Each end pulley of a rope trolley runs on a fixed axle between two frame plates. Design the piece that keeps the pulley's bearing away from one plate.

- The axle is 8 mm in diameter, and the piece slides over it by hand.
- One end meets the flat inner face of the plate. The other meets the bearing's inner ring, 18 mm away.
- The inner ring is 12.4 mm across. The seal and outer ring beyond it turn at up to 6,600 rpm and must not be touched.
- Side thrust from the rope is up to 50 N.
- An M5 stainless screw in the axle's end draws the plate on. The axle's shoulder gives the plate hardly any seat, so the piece may have to take the screw's whole pull.
- It works outdoors and is often wet.
- 40 are needed a year.

The piece only has to hold a distance, so I make it a plain sleeve, turned from 6061-T6 aluminium bar and parted off at 18 mm. The bore is 8.1 mm, which slides over the 8 mm axle without reaming.

The outside is 11.5 mm. That stays about 0.45 mm inside the edge of the inner ring all round, so the sleeve can't rub on the seal even when it sits to one side of its play. A 0.3 mm chamfer at both outer edges takes off the burr and leaves a contact face of 10.9 mm.

The side thrust hardly counts: 50 N on that ring of 42 mm² is 1.2 MPa. The screw presses far harder. Tightened to 4 N m, an M5 pulls with about 4 / (0.2 × 0.005) = 4,000 N, which is 95 MPa if the sleeve takes it all. 6061-T6 yields at about 240 MPa, so the sleeve holds; soft bar would not. Both ends are alike, so it can't be fitted the wrong way round.

The model, in build123d:

```python
"""Axle sleeve."""

from build123d import *

GAP = 58
PULLEY_W = 22
COLLAR_D = 11.5
SLEEVE_BORE = 8.1


def turned(profile, mode=Mode.ADD):
    """Revolves (diameter, z) corners about z."""
    with BuildSketch(Plane.XZ) as sketch:
        Polygon(*[(d / 2, z) for d, z in profile], align=None)
    revolve(sketch.sketch, Axis.Z, mode=mode)


def sleeve(length):
    c, inner = 0.3, SLEEVE_BORE
    turned([(inner, 0), (COLLAR_D - 2 * c, 0), (COLLAR_D, c), (COLLAR_D, length - c), (COLLAR_D - 2 * c, length), (inner, length)])


with BuildPart() as part:
    sleeve((GAP - PULLEY_W) / 2)

result = part.part
```
